A cap opener folds into the outermost 2.25 mm layer of a pocket multitool, and this spring must snap it shut and open and also fill the layer beside the plier jaws. With the plier pivot as origin, x forward and y up, pins of 1.95 mm at (-16.8, 6.3) and (-35, 6.3) hold it, and pins of 3.95 mm at the origin and 2.95 mm at (15.2, 6.8) pass clear; round the origin a disc spring of 4.2 mm bore leans on its face with 115 N. The opener's pin is at (-73.5, -2), its flat lies 4.5 mm higher and wants about 80 N, its corner lifts the spring 1.06 mm more, its hook reaches y = 4.1 between x = -55 and -48, and open at 180 degrees its shoulder needs a stop at x = -77.8; we build 100,000 a year for use in rain and sweat.

The spring is a beam held by the two upper pins, with a tail that reaches 43 mm behind the rear one. It is made bent 1.2 mm too low at the opener's pin; play at the pins gives back about a third of this, so some 0.8 mm of real bend makes the 80 N.

The beam tapers from about 4.3 mm deep near its root to 2.7 mm near the seat, which keeps the stress nearly even. Shut, it is 80 x 32.5 / 6.9, or about 375 MPa; with the corner's 1.06 mm added, about 870 MPa. That calls for 420 at about 48 HRC, blanked, hardened and ground to 2.25 mm. The underside is hollowed above the opener's hook.

The tail's end face takes the open tool's shoulder. In front a cheek runs on beside the jaws. Its 4.1 mm pivot hole is just smaller than the disc spring's bore, so a centred disc leans on metal, though one off centre may overhang the hole slightly. The 3.1 mm hole keeps the front pin from locating the spring a third time.

The model, in CadQuery:

```python
"""Far spring."""

import math

import cadquery as cq

LAYER_T = 2.25
PIVOT = (0, 0)
PIVOT_D = 4.0
ANCHOR = (15.2, 6.8)
ANCHOR_D = 3.0
UPPER_Y = 6.3
UPPER_D = 2.0
FRONT_UPPER, REAR_UPPER = (-16.8, UPPER_Y), (-35, UPPER_Y)
REAR = (-73.5, -2)
JAW_HOLES = [(PIVOT, PIVOT_D), (ANCHOR, ANCHOR_D)]
CLEAR_HOLES = [(place, d + 0.1) for place, d in JAW_HOLES]  # two pins locate a spring; others pass through clear
UPPER_HOLES = [(FRONT_UPPER, UPPER_D), (REAR_UPPER, UPPER_D)]
CROWN = (-35, 9, 150)
EAR = [(-3, 9.3, 1.5), (-1, 10.5, 1.5), (17.8, 11.1, 0.8), (18.3, 4.4, 2.8), (8.4, 3.1, 3.5)]
TANG_R = 4.5
SHOULDER_X = 4.3
PRELOAD, ROOT = 1.2, (-36.5, UPPER_Y)
SPRING_END = REAR[0] - SHOULDER_X
SEAT_Y = REAR[1] + TANG_R
SPRING_TAIL = [(-41, 4.5, 20), (-66.5, 5.8, 2), (-69, SEAT_Y, 1.3), (SPRING_END + 0.2, SEAT_Y, 0.8), (SPRING_END, 8.3, 1.3)]
SPRUNG_TAIL = [(x, y - PRELOAD * (ROOT[0] - x) / (ROOT[0] - REAR[0]), r) for x, y, r in SPRING_TAIL]
BEAM = [(-19, 3.5, 3), (-23, 5.6, 4), (-35, 3.5, 10), *SPRUNG_TAIL, CROWN]
CHEEK = [*EAR, (6, -4.5, 4)]  # the outer springs run on beside the jaws
FAR_SPRING = [*BEAM, *CHEEK, (-4, -4.5, 4), (-8, 3.5, 4)]


def outline(corners):
    """Closed polyline with each corner (x, y, r) rounded to its own radius."""
    sketch = cq.Workplane("XY")
    points = [cq.Vector(x, y, 0) for x, y, _ in corners]
    for i, (_, _, r) in enumerate(corners):
        corner = points[i]
        back = (points[i - 1] - corner).normalized()
        ahead = (points[(i + 1) % len(points)] - corner).normalized()
        half = back.getAngle(ahead) / 2
        start = corner + back * (r / math.tan(half))
        middle = corner + (back + ahead).normalized() * (r / math.sin(half) - r)
        end = corner + ahead * (r / math.tan(half))
        sketch = sketch.moveTo(start.x, start.y) if i == 0 else sketch.lineTo(start.x, start.y)
        sketch = sketch.threePointArc((middle.x, middle.y), (end.x, end.y))
    return sketch.close()


corners = FAR_SPRING
thickness = LAYER_T
holes = UPPER_HOLES + CLEAR_HOLES

sketch = outline(corners)
for place, d in holes:
    sketch = sketch.moveTo(*place).circle(d / 2)

result = sketch.extrude(thickness / 2, both=True)
```
